Design the lid of the dry box that holds a pool cleaner's motors and electronics, 5 m under water (49 kPa). 30,000 a year; it must open for repair.

Datum: the top of the box's rim, its middle in x, its front face in y. The rim is 210 x 120 mm outside, 3 mm thick, with a flange 11.5 mm wide, a 3 mm O-ring in a groove, and pilots for 4.2 mm screws at x 0, ±50, ±100 on y -7 and 127, and at x ±112, y 73.

The lid carries:
- the pump at x 0, y 41. Its motor, 57 mm across, has its face at z 0. A metal head from above has a 47.8 mm spigot, an O-ring 48 x 2.5, and a 59 mm flange whose underside is at z 5.4, with a flat 28 mm ahead of its axis;
- pump ducting on four points at x ±42, y 15 and 67, z 19;
- sockets M20 at (-83, 45) and M12 at (82, 47);
- a 5 x 15 mm temperature probe at (62, 95), dry but close to the water.

At 49 kPa the water presses the lid onto its O-ring, so sealing gets easier with depth; stiffness is the problem. A bare 3.5 mm plate across 120 mm would sag about 4 mm. Ribs 9 mm high, four along y and two across, bring a strip down to about 1 mm. They stand on top, where the box's contents don't need the room.

It is moulded in PBT-GF30, stiff and steady in water. A low rim underneath drops inside the box's wall with 0.3 mm of play and sets the lid in place.

Round the 48 mm pump hole stands a ring up to z 5.4, 54.4 mm inside. The head's flange lands on it and leaves 1.9 mm for the 2.5 mm cord, a squeeze of a quarter. A key at the flat stops the head from turning.

Four posts with deep pilots carry the ducting. The probe gets a blind boss, so it needs no seal. The sockets have plain holes.

The model, in FreeCAD:

```python
"""Motor lid. z runs upward; the brief's datum lies at x 0, y 9, z 133 here."""

import math
import FreeCAD as App
import Part
from FreeCAD import Vector

WALL = 2.5  # thickness of the key
HULL = 3  # wall of the box
DRAFT = 0.6
ROOT = 0.8
PILOT = 3.35
CLEAR = 4.6
BOSS = 8.6
LEAD_D = 3.5
CABLE_D = 11
BOX_HALF, BOX_Y, BOX_Z, BOX_FLANGE, LID_T = 105, (9, 129), (64, 133), 11.5, 3.5
BOX_SCREWS = [(x, y) for x in (-100, -50, 0, 50, 100) for y in (BOX_Y[0] - 7, BOX_Y[1] + 7)] + [(x, 82) for x in (-BOX_HALF - 7, BOX_HALF + 7)]
PORT_D = 48
PORT_GROOVE = 54.4
LID_RIBS = (90, 117)
HEAD_D = 59
HEAD_Z = (5.4, 8.4)
HEAD_FLAT = 28
PUMP_Y = 50
POWER_AT, LIGHT_AT, PROBE_AT, PROBE = (-83, 54), (82, 56), (62, 104), (5, 15)
POWER_PLUG = (20, 25, 55, CABLE_D)
LIGHT_PLUG = (12, 15, 38, LEAD_D)
LEG_Z = 152
LEGS = [(x, PUMP_Y + y) for x in (-42, 42) for y in (-26, 26)]
Z = Vector(0, 0, 1)
SIDES = (1, -1)


def tan(degrees):
    return math.tan(math.radians(degrees))


def post(at, way, length, d, draft=DRAFT):
    """A round boss or core pin: d across at `at`, and growing along `way` by the draft."""
    at = Vector(*at)
    if draft:
        shape = Part.makeCone(d / 2, d / 2 + length * tan(draft), length, at, way)
    else:
        shape = Part.makeCylinder(d / 2, length, at, way)
    return shape.rotated(at, Z, -90)  # the seam runs inside the ribs and the key


def pilot(at, way, depth, d=PILOT):
    return post(at, way, depth, d, -DRAFT)


def bore(at, way, length, d=CLEAR):
    return post(at, way, length, d, 0)


def oblong(half, y0, y1, r=0.0, x=0.0):
    return x - half, x + half, y0, y1, r


def outline(plan, z, inset=0.0):
    """A closed outline round an oblong at height z, moved inward by inset."""
    x0, x1, y0, y1, r = plan
    x0, x1, y0, y1 = x0 + inset, x1 - inset, y0 + inset, y1 - inset
    if not r:
        return Part.makePolygon([Vector(x1, y0, z), Vector(x1, y1, z), Vector(x0, y1, z), Vector(x0, y0, z), Vector(x1, y0, z)])
    r -= inset
    arcs = [
        Part.makeCircle(r, Vector(x1 - r, y0 + r, z), Z, 270, 360),
        Part.makeCircle(r, Vector(x1 - r, y1 - r, z), Z, 0, 90),
        Part.makeCircle(r, Vector(x0 + r, y1 - r, z), Z, 90, 180),
        Part.makeCircle(r, Vector(x0 + r, y0 + r, z), Z, 180, 270),
    ]
    edges = []
    for arc, after in zip(arcs, arcs[1:] + arcs[:1]):
        edges += [arc, Part.makeLine(arc.Vertexes[-1].Point, after.Vertexes[0].Point)]
    return Part.Wire(edges)


def prism(plan, start, end, draft=0.0, inset=0.0):
    """The outline drawn from start up to end, shrinking by the draft on its way."""
    first = outline(plan, start, inset)
    if not draft:
        return Part.Face(first).extrude(Z * (end - start))
    return Part.makeLoft([first, outline(plan, end, inset + (end - start) * tan(draft))], True, True)


def box_plan():
    return oblong(BOX_HALF, *BOX_Y, 6)


low = BOX_Z[1]
top, pump = low + LID_T, Vector(0, PUMP_Y, low)

plate = prism(box_plan(), low, top, inset=-BOX_FLANGE)
rim = prism(box_plan(), low - 3, low + 1, 0, HULL + 0.3).cut(prism(oblong(BOX_HALF - 5.3, BOX_Y[0] + 5.3, BOX_Y[1] - 5.3, 1), low - 3, low + 1))  # pilot
ring = bore(pump + Z, Z, HEAD_Z[0] - 1, HEAD_D).cut(bore(pump, Z, HEAD_Z[0], PORT_GROOVE))  # round the pump head's O-ring
key = prism(oblong(7, PUMP_Y - HEAD_FLAT - 0.1 - WALL, PUMP_Y - HEAD_FLAT - 0.1), low + 1, low + HEAD_Z[1], DRAFT)  # at its flat
bosses = [post((*PROBE_AT, top + 14), -Z, 15, PROBE[0] + 4)] + [post((x, y, LEG_Z), -Z, LEG_Z - top + 1, BOSS) for x, y in LEGS]
ribs = [oblong(1.1, BOX_Y[0] + 2, BOX_Y[1] - 2, 0, s * x) for s in SIDES for x in (LEGS[-1][0], BOX_HALF + 0.5)] + [oblong(BOX_HALF + 0.5, y - 1.1, y + 1.1) for y in LID_RIBS]
lid = plate.multiFuse([rim, ring, key] + bosses + [prism(rib, top - 1, top + 9, DRAFT) for rib in ribs])
lid = lid.removeSplitter().Solids[0]

# roots of all that stands on the plate, save inside the O-ring's groove
roots = []
for edge in lid.Edges:
    if abs(edge.CenterOfMass.z - top) < 0.01:
        p = edge.Vertexes[0].Point
        on_plate = abs(p.x) < BOX_HALF + 3 and BOX_Y[0] < p.y < BOX_Y[1]
        if on_plate and math.hypot(p.x, p.y - PUMP_Y) > PORT_GROOVE / 2 + 0.5:
            roots.append(edge)
lid = lid.makeFillet(ROOT, roots)

holes = [bore(pump, Z, LID_T, PORT_D), *(bore((x, y, low), Z, LID_T) for x, y in BOX_SCREWS)] + [pilot((x, y, LEG_Z), -Z, 15) for x, y in LEGS]
holes += [bore((*POWER_AT, low), Z, LID_T, POWER_PLUG[0] + 0.2), bore((*LIGHT_AT, low), Z, LID_T, LIGHT_PLUG[0] + 0.2), pilot((*PROBE_AT, low), Z, PROBE[1], PROBE[0] + 0.4)]

result = lid.cut(holes)
Part.show(result)
```
